Under the deck of a slewing machine lies an open gear, and a rotary hose union comes up through a hole above it. Rain and grit must not get down that hole.

All sizes are from the union's axis:

- hole in the deck: 156 mm across
- union's head: round, 144 mm across at this level; it turns with the deck but may float by 1 mm sideways
- a steel plate, 176 × 220 mm with 30 mm corners, covers the hole and is held 2.5 mm above the deck
- four M10 bolts pass through the plate, 110 mm apart across and 180 mm apart lengthwise
- oil mist, water and concrete dust; 40 a year

Two leaks have to be closed: one between plate and deck, and one round the union's head. Since the head turns with the deck nothing slides, and a single flat rubber gasket can close both.

It is cut from 3 mm sheet without a mould. Held to 2.5 mm, it is squeezed by 17%, enough to follow paint and small dents. The outline repeats the plate's, 176 × 220 mm with 30 mm corners, so no edge sticks out to be torn. At the narrowest place it still bears on 10 mm of deck beside the hole.

The middle hole is 142 mm, 2 mm less than the head. The rubber stretches round the steel like a collar, and gives when the head floats by a millimetre. Four 11 mm holes clear the bolts, well outside the sealed rim.

The part in CadQuery (millimetres):

```python
"""Union gasket. Squeezed under the union plate and stretched round the rotor, it keeps water and grit out of the slew gear's well."""

import cadquery as cq

CLEARANCE = {4: 4.5, 6: 6.6, 8: 9, 10: 11, 12: 13.5, 16: 17.5, 20: 22}
ROTOR_D = 144
UNION_PLATE = (176, 220, 10)
UNION_PLATE_SCREWS = (110, 180)
UNION_GASKET_T = 3

result = (
    cq.Workplane("XY")
    .box(*UNION_PLATE[:2], UNION_GASKET_T, centered=(True, True, False))
    .edges("|Z")
    .fillet(30)
    .faces(">Z")
    .workplane(origin=(0, 0, 0))
    .hole(ROTOR_D - 2)
    .faces(">Z")
    .workplane(origin=(0, 0, 0))
    .rarray(*UNION_PLATE_SCREWS, 2, 2)
    .hole(CLEARANCE[10])
)
```
